Design the upper side wall of a pool robot, seen by the buyer and left in the sun at 60 °C; 60,000 a year. In mm, x runs rearward, y from the middle plane and z up from the pool floor. It stands on the tub at (-143, ±145, 151) and (181, ±45, 190), screwed from below. A front deck and a lid fill its top opening, 314 x 280. The deck screws down at (-42, ±122, 238.5) and passes on a 250 N handle pull. The lid has a tail 124 wide and turns through 102° about y at x = 162.5, z = 258, in 5.4 slots. Two heels under it, which stop it when open, stand at x = 167.5 to 173, y = ±57 to ±67 and z = 221 to 230 while it is shut. Each side has a water outlet about 80 x 55 near x = -46, z = 206, and the nose an upright window 66 x 9 at z = 137. It must clear tracks whose upper run falls from z = 138 at x = -151 to z = 82 at x = 179.

ASA keeps its colour and toughness in the sun, so the shell needs no paint. It is one moulding with a 2.8 mm wall. The sides lean in from 174 mm half width at z = 135 to 155 at z = 225, which gives the core ample draft. Slides form only the outlets and the window. The lower edge arches over the tracks.

The rim carries the top parts. The deck's skirt slides home on eight gussets, 1.8 mm thick, and tabs can hook under the rim, so a pull on the handle goes into the wall and not only into the two screw lugs. A rebate 1.2 mm deep takes the lid's skirt.

At the tail a notch receives the lid. Cheeks beside it carry moulded 5 mm hinge pins, which saves two bought ones, and reach forward to stop the lid when open. Four long bosses inside take the tub's screws.

The part in FreeCAD (millimetres):

```python
"""Shell."""

import math
import FreeCAD as App
import Part
from FreeCAD import Vector

WALL = 2.5
COVE = WALL / 2
DRAFT = 0.7
FIT_DRAFT = 0.55
BOTH = (-1, 1)
BOSS_D = 8.4
PILOT = 3.3
SMALL_BOSS_D = 7
SMALL_PILOT = 2.8
SHELL_SCREWS = [(-143, 145, 151), (-143, -145, 151), (181, 45, 190), (181, -45, 190)]
SHELL_WALL = 2.8
SHELL_ROWS = {
    90: [(-200, 0), (-197, 53), (-191, 108), (-183, 153), (-160, 171), (-101, 176), (-30, 177), (40, 178), (113, 176), (182, 160), (210, 114), (218, 55), (219, 0)],
    135: [(-188, 0), (-185, 51), (-180, 104), (-172, 149), (-150, 167), (-96, 172), (-30, 174), (38, 174), (109, 171), (174, 155), (201, 110), (208, 53), (209, 0)],
    180: [(-175, 0), (-172, 48), (-166, 98), (-157, 139), (-135, 159), (-89, 166), (-30, 168), (36, 167), (104, 162), (163, 147), (189, 104), (196, 50), (197, 0)],
    225: [(-160, 0), (-158, 46), (-151, 92), (-140, 126), (-119, 146), (-81, 153), (-30, 155), (33, 152), (97, 147), (149, 133), (174, 96), (181, 47), (182, 0)],
    270: [(-145, 0), (-143, 44), (-136, 86), (-124, 113), (-105, 127), (-74, 133), (-30, 134), (29, 131), (89, 127), (135, 116), (158, 87), (165, 44), (167, 0)]}
RIM = [(-230, 221.5), (30, 253), (230, 264)]
HEM = [(-175, 128), (-165, 141), (-145, 146), (-120, 142), (-84, 134), (-55, 127), (-25, 124), (0, 127), (36, 137), (90, 155), (150, 171), (190, 178), (230, 183)]
APRON_Z, RIM_R = 98, 3
REBATE, REBATE_IN, REBATE_X = 1.2, 2.2, (-47.5, 147)    # the lid's skirt lies in a rebate of the rim: depth, reach and ends
OPENING = [(-152, 0), (-150, 46), (-143, 90), (-132, 121), (-116, 135), (-92, 140), (-53, 140), (28, 135), (96, 126), (127, 115), (148, 95), (158, 62), (162, 0)]
BEZEL = [(-87, 225), (-81, 177), (-5, 200), (-11, 235)]
WINDOW_Z, WINDOW_L, WINDOW_W = 137, 66, 9
RIM_PLAY = 0.5
TAB_Y, TAB_Z = 62, 245
HINGE, HINGE_D, LID_OPEN = (162.5, 258), 5, 102
HEEL, HEEL_Z = (167.5, 173), 221                    # front, back and foot of the heel that stops the open lid
DECK_SCREW, DECK_SEAT_Z = (-42, 122), 241
DECK_RESTS = [(-151, -33, 233, -4), (-148, 60, 233.5, 8)]     # ribs of the shell under the deck's skirt: x, y and z on the opening's edge, and turn
DECK_RESTS += [(x, s * y, z, s * turn) for x, y, z, turn in ((-139, 106, 235, 18), (-124, 130, 236.5, 50), (-94, 140, 240.5, 86)) for s in BOTH]
DECK_DROP, REST_T, REST_REACH = 3.2, 1.8, 4         # the skirt's foot under the rim; thickness of the ribs and their reach into the opening
PANEL_Z = 230.1


def lean(z0, z1, draft=DRAFT):
    return abs(z1 - z0) * math.tan(math.radians(draft))


def post(x, y, z0, z1, d, draft=DRAFT):
    way = Vector(0, 0, math.copysign(1, z1 - z0))
    return Part.makeCone(d / 2, d / 2 - lean(z0, z1, draft), abs(z1 - z0), Vector(x, y, z0), way)


def inset(points, by):
    """The polygon with every side moved inward."""
    area = sum(a[0] * b[1] - a[1] * b[0] for a, b in zip(points, points[1:] + points[:1]))
    moved = []
    for a, b, c in zip(points[-1:] + points, points, points[1:] + points[:1]):
        u = Vector(b[0] - a[0], b[1] - a[1], 0).normalize()
        v = Vector(c[0] - b[0], c[1] - b[1], 0).normalize()
        step = Vector(-u.y - v.y, u.x + v.x, 0) * (math.copysign(1, area) * by / (1 + u.dot(v)))
        moved.append((b[0] + step.x, b[1] + step.y))
    return moved


def outline(points, z=0, r=0):
    """A closed polygon at height z with its corners rounded."""
    if not r:
        return Part.makePolygon([Vector(*p, z) for p in points + points[:1]])
    corners = []
    for a, b, c in zip(points[-1:] + points, points, points[1:] + points[:1]):
        a, b, c = Vector(*a, z), Vector(*b, z), Vector(*c, z)
        u, v = (a - b).normalize(), (c - b).normalize()
        half = math.acos(u.dot(v)) / 2
        corners.append((b + u * (r / math.tan(half)), b + (u + v).normalize() * (r / math.sin(half) - r), b + v * (r / math.tan(half))))
    edges = []
    for p, q in zip(corners, corners[1:] + corners[:1]):
        edges += [Part.Arc(*p).toShape(), Part.makeLine(p[2], q[0])]
    return Part.Wire(edges)


def ruled(*wires):
    return Part.makeLoft(list(wires), True, True)


def prism(points, z0, z1, r=0, draft=DRAFT):
    if not draft:
        return Part.Face(outline(points, z0, r)).extrude(Vector(0, 0, z1 - z0))
    return ruled(outline(points, z0), outline(inset(points, lean(z0, z1, draft)), z1))


def block(x0, x1, y0, y1, z0, z1, draft=DRAFT):
    return prism([(x0, y0), (x1, y0), (x1, y1), (x0, y1)], z0, z1, 0, draft)


def box(x0, x1, y0, y1, z0, z1):
    return Part.makeBox(x1 - x0, y1 - y0, z1 - z0, Vector(x0, y0, z0))


def across(points, y0=-250, y1=250, r=0):
    """A profile in (x, z), drawn out along y."""
    return prism(points, -y0, -y1, r, 0).rotated(Vector(0, 0, 0), Vector(1, 0, 0), 90)


def along(points, x0, x1, r=0):
    """A profile in (y, z), drawn out along x."""
    return prism(points, x0, x1, r, 0).rotated(Vector(0, 0, 0), Vector(1, 1, 1), 120)


def smooth(half, z, by=0):
    """A closed curve through a half outline and its mirror image, moved inward: nose, two sides and tail."""
    points = half + [(x, -y) for x, y in half[-2:0:-1]]
    points = [Vector(*p, z) for p in (inset(points, by) if by else points)]
    lengths = [math.dist(a, b) for a, b in zip(OPENING, OPENING[1:])]
    lengths += lengths[::-1]
    # the curve runs on past a full turn, so that it is smooth wherever it is parted
    first, last = -6, 36
    steps = [0.0]
    for k in range(first, last):
        steps.append(steps[-1] + lengths[k % 24])
    whole = Part.BSplineCurve()
    whole.interpolate(Points=[points[k % 24] for k in range(first, last + 1)], Parameters=steps)
    edges = []
    for a, b in ((3, 9), (9, 15), (15, 21), (21, 27)):
        span = whole.copy()
        span.segment(steps[a - first], steps[b - first])
        edges.append(span.toShape())
    return Part.Wire(edges)


def below(curve, drop=0):
    """All that lies under a chain of arcs in (x, z)."""
    points = [Vector(x, -250, z - drop) for x, z in curve]
    arcs = [Part.Arc(*points[k:k + 3]).toShape() for k in range(0, len(points) - 1, 2)]
    corners = [points[-1], Vector(points[-1].x, -250, 0), Vector(points[0].x, -250, 0), points[0]]
    return Part.Face(Part.Wire(arcs + Part.makePolygon(corners).Edges)).extrude(Vector(0, 500, 0))


def hull(by=0):
    return Part.makeLoft([smooth(half, z, by * 1.04) for z, half in SHELL_ROWS.items()], True, False, False, 8)


def opening(by=0):
    return ruled(smooth(OPENING, 222, by), smooth(OPENING, 302, by + lean(222, 302)))


def bezel_hole(side, y0=140, y1=215):
    return across(inset(BEZEL, 1.2), side * y0, side * y1, 7.8)


def window_slot(x0, x1):
    y, z0, z1 = WINDOW_W / 2, WINDOW_Z - WINDOW_L / 2, WINDOW_Z + WINDOW_L / 2
    return along([(-y, z0), (y, z0), (y, z1), (-y, z1)], x0, x1, WINDOW_W / 2 - 0.3)


def hem():
    """What is cut from the foot of the shell: wheel arches, the rising tail and the apron's corners."""
    apron = [(-250, 0), (-174, 0), (-174, HEM[0][1]), (-177, APRON_Z), (-250, APRON_Z)]
    corners = [along([(s * 118, APRON_Z - 2), (s * 134, APRON_Z + 5), (s * 146, APRON_Z + 18), (s * 153, 134), (s * 200, 134), (s * 200, APRON_Z - 2)], -250, -165) for s in BOTH]
    return [below(HEM), across(apron), *corners]


def tail_seat():
    """The sill under the lid's tail, hollowed about the hinge so that the tail swings close past it."""
    x, z = HINGE
    ends = [Vector(x, s * (TAB_Y + 1), z - 15.9) for s in BOTH]
    arc = Part.Arc(ends[0], Vector(x, 0, z - 18.4), ends[1]).toShape()
    sides = Part.makePolygon([ends[1], Vector(x, TAB_Y + 1, z), Vector(x, -TAB_Y - 1, z), ends[0]])
    swept = Part.Face(Part.Wire([arc] + sides.Edges)).revolve(Vector(x, 0, z), Vector(0, -1, 0), 90)
    return box(168, 200, -TAB_Y - 1, TAB_Y + 1, TAB_Z - 5, TAB_Z - 0.3).cut(swept)


def notch():
    return block(115, 200, -TAB_Y - 0.6, TAB_Y + 0.6, TAB_Z - 2.5, 275, -DRAFT).cut(tail_seat())


def cheek_profile():
    """Reaches forward under the lid to where the heel stands when the lid is open."""
    hinge = Vector(*HINGE, 0)
    swing = App.Rotation(Vector(0, 0, 1), -LID_OPEN)
    near, far = (hinge + swing.multVec(Vector(HEEL[0], z, 0) - hinge) for z in (PANEL_Z + 0.8, HEEL_Z))
    return [(169, 260.5), (157.5, 260.5), (150, 261.4), (134, 263.6), (far.x + 0.1, 264.3), (far.x, far.y), (near.x, near.y), (138.2, 247), (150, 236), (165, 231.8), (180, 231.8)]


def cheek(side):
    # carries the hinge pin and stops the open lid
    sides = block(110, 190, side * (TAB_Y + 0.3), side * (TAB_Y + 5), 266, 230)
    return across(cheek_profile(), side * 50, side * 80).common(sides).common(hull(1.2))


def rest_places():
    return [App.Placement(Vector(x, y, z), App.Rotation(Vector(0, 0, 1), -turn)) for x, y, z, turn in DECK_RESTS]


def deck_rests():
    """Gussets under the rim, on which the deck's skirt slides home and stands."""
    gusset = block(-20, REST_REACH, -REST_T / 2, REST_T / 2, -2, -30, FIT_DRAFT).common(across([(-20, 0), (12, 0), (-20, -32)]))
    over_rests = opening(-RIM_PLAY).cut(below(RIM, DECK_DROP))
    inside = hull(1.2)
    return [gusset.transformed(place.toMatrix()).common(inside).cut(over_rests) for place in rest_places()]


lug_z = DECK_SEAT_Z - WALL
shell = hull().common(below(RIM))
top = max(shell.Faces, key=lambda f: f.CenterOfMass.z)
shell = shell.makeFillet(RIM_R, top.Edges)
arches, *apron = hem()
shell = shell.cut(arches)
shell = shell.cut(hull(SHELL_WALL).common(below(RIM, SHELL_WALL)))
shell = shell.cut(apron)

# roots of the lugs for the deck
x, y = DECK_SCREW
gusset = [(139, lug_z - WALL), (139, 244.2), (144.6, 244.2), (149, lug_z - WALL)]
root = box(x - 5.5, x + 5.5, 136, 140.2, lug_z - WALL, 244.2)
root = root.fuse([along(gusset, x + s * 3.7, x + s * 5.5) for s in BOTH]).removeSplitter()
shell = shell.fuse([root, root.mirror(Vector(0, 0, 0), Vector(0, 1, 0))])

rim = box(-200, 200, -200, 200, 228, 270)
ledge = below(RIM, REBATE).common(box(*REBATE_X, -200, 200, 200, 270))
shell = shell.cut([opening(REBATE_IN).common(rim), opening(-RIM_PLAY).common(rim).cut(ledge)])
shell = shell.cut([bezel_hole(s) for s in BOTH] + [window_slot(-210, -172)])
shell = shell.fuse([cheek(s) for s in BOTH])
shell = shell.cut(notch())

# coves between the cheeks and the tail wall
coves = []
for e in shell.Edges:
    p = e.CenterOfMass
    if p.x > HINGE[0] and TAB_Y + 4 < abs(p.y) < TAB_Y + 6 and p.z > 240:
        coves.append(e)
shell = shell.makeFillet(COVE, coves)

lug = box(x - 5.5, x + 5.5, y - 5, 139.5, lug_z - WALL, lug_z).fuse(post(x, y, lug_z - 1, lug_z - 12, SMALL_BOSS_D))
lug = lug.cut(post(x, y, lug_z, lug_z - 12, SMALL_PILOT + 0.1, FIT_DRAFT))

# bosses for the tub
bosses = []
for bx, by, bz in SHELL_SCREWS:
    boss = post(bx, by, bz, bz + 70, BOSS_D - 0.8, -FIT_DRAFT)
    boss = boss.cut(post(bx, by, bz, bz + (26 if bx < 0 else 28.5), PILOT + 0.2, FIT_DRAFT))
    bosses.append(boss.common(hull(1.2)))

pins = [Part.makeCylinder(HINGE_D / 2, 10, Vector(HINGE[0], s * (TAB_Y + 2), HINGE[1]), Vector(0, -s, 0)) for s in BOTH]
shell = shell.fuse([lug, lug.mirror(Vector(0, 0, 0), Vector(0, 1, 0)), *bosses, *deck_rests(), *pins])

result = shell.removeSplitter()
Part.show(result)
```
